Where a servo's lead leaves the case, this part must hold it, ease its bend and pass a 20 N tug to the wall.
- Datum: outside face of the end wall, at the middle of the notch's open lower edge
- Notch: 6.0 mm wide at that edge, 4.8 mm high, sides leaning in 3 degrees; wall 1.1 mm thick
- A tray-shaped cover closes the notch from below with the flat edge of its end wall, 1.2 mm thick and flush with the notched wall outside
- Lead: three-wire flat ribbon, 3.6 x 1.2 mm, centred 2.4 mm up; its bare end is threaded in from outside and bonded
- Outside, the servo must pass a chassis opening that leaves 2.0 mm beyond the wall
- Greasy hands, 0 to 45 °C
- One per servo, 100,000 a year

A tug has to end at the wall, so the grommet is a spool: a neck in the notch between two flanges. The inner flange is 1.0 mm thick and stands 0.8 mm past the neck at the sides and top, so it bears on the wall when the lead is pulled. Below, both flanges are flush with the neck.

Moulded nitrile rubber stands up to grease. The neck is 6.4 x 5.2 mm, 0.4 mm larger than the notch each way, so closing the cover squeezes it tight. It follows the notch's 3 degree sides.

The ribbon's slot is 1.0 mm high for a 1.2 mm ribbon and pinches it while the bond sets. The slot's outer 0.8 mm opens as a 25 degree funnel, which guides the bare end in and spares the wires a sharp bend. The outer flange stands out 1.8 mm, within the 2.0 mm allowed.

The model, in build123d:

```python
"""Grommet. As moulded, before it is squeezed; z = 0 is the lead's level and y = 0 the outside of the end wall."""

from build123d import *

WALL = 1.1
COVER_PLAY = 0.1
WIRE_D = 1.2
GROMMET_W, GROMMET_H, GROMMET_FLANGE, GROMMET_IN, GROMMET_OUT = 6.0, 4.8, 0.8, 1.0, 1.8
GROMMET_ANGLE, GROMMET_SQUEEZE, GROMMET_GRIP = 87, 0.4, 0.2  # its neck is squeezed into the notch, and its slot pinches the ribbon
GROMMET_FUNNEL_L, GROMMET_FUNNEL_ANGLE = 0.8, 25  # leads the ribbon's bare end in, and eases its bend


def ribbon_way():
    """The slot through the grommet, with a funnel at its outer end."""
    with BuildPart() as part:
        with BuildSketch(Plane.XZ.offset(GROMMET_FUNNEL_L - GROMMET_OUT)) as slot:
            SlotOverall(3 * WIRE_D, WIRE_D - GROMMET_GRIP)
        extrude(amount=GROMMET_OUT - GROMMET_FUNNEL_L + WALL + COVER_PLAY + GROMMET_IN)
        extrude(slot.sketch, amount=-GROMMET_FUNNEL_L, taper=-GROMMET_FUNNEL_ANGLE)
    return part.part


neck_w, neck_h, way = GROMMET_W + GROMMET_SQUEEZE, GROMMET_H + GROMMET_SQUEEZE, ribbon_way()
with BuildPart() as part:
    with BuildSketch(Plane.XZ):
        Trapezoid(neck_w, neck_h, GROMMET_ANGLE)
    extrude(amount=WALL + COVER_PLAY)
    for y, depth in ((GROMMET_OUT, GROMMET_OUT), (-WALL - COVER_PLAY, GROMMET_IN)):
        with BuildSketch(Plane.XZ.offset(-y)):
            with Locations((0, GROMMET_FLANGE / 2)):
                RectangleRounded(neck_w + 2 * GROMMET_FLANGE, neck_h + GROMMET_FLANGE, 0.5)
        extrude(amount=depth)
    fillet(part.edges().group_by(Axis.Y)[-1], 0.4)
    add(way, mode=Mode.SUBTRACT)

result = part.part
```
